Background: eight cells in the top tray of a sewing box are formed by a lengthwise divider, already in place, and three identical cross dividers. This is the cross divider; 30,000 are needed a year.

- The front and back walls are 150 mm apart inside. Each has an upright slot 4.3 mm wide and 3 mm deep, open at the rim.
- From floor to rim is 32 mm, and a lid closes above.
- The lengthwise divider is 4 mm thick and 31.5 mm high, and runs midway between the walls. It has a 4.3 mm slot, open at the top, with straight sides down to half height and a round end below.
- The part goes in from above and must reach the floor.
- It steadies the lengthwise divider, whose ends are free.

The wall slots set the thickness and the length. Plywood 4 mm thick slides in with 0.3 mm of play. A length of 155 mm puts 2.5 mm into each slot and leaves 0.5 mm at each end, so a strip sawn slightly long still goes home. Glue in the slots and on the floor then holds it upright, and with it the free-ended lengthwise divider.

One slot in the middle of the lower edge passes over that divider. It is 4.3 mm wide with straight sides to half height; the cutter's round end lies beyond, so the two strips don't touch there and both reach the floor.

The height of 31.5 mm keeps the top edge 0.5 mm clear of the lid's plane. At 30,000 a year, identical strips nest closely on a sheet for routing.

The part in CadQuery (millimetres):

```python
"""Cross divider, lying flat about its middle; the slot opens toward +y, the edge that stands on the floor."""

import cadquery as cq

DEPTH = 170
WALL = 10
PLAY, END_PLAY = 0.3, 0.5  # in a slot or hole, and at each sawn edge that lies in one
HOUSING = 3
DIVIDER_H = 31.5
DIVIDER_T = 4
SLOT = DIVIDER_T + PLAY
length = DEPTH - 2 * (WALL - HOUSING + END_PLAY)
laps = [0]

slots = (
    cq.Workplane("XY")
    .pushPoints([(x, DIVIDER_H / 2) for x in laps])
    .slot2D(DIVIDER_H + SLOT, SLOT, 90)
    .extrude(DIVIDER_T, both=True)
)
divider = cq.Workplane("XY").box(length, DIVIDER_H, DIVIDER_T).cut(slots)

result = divider
```
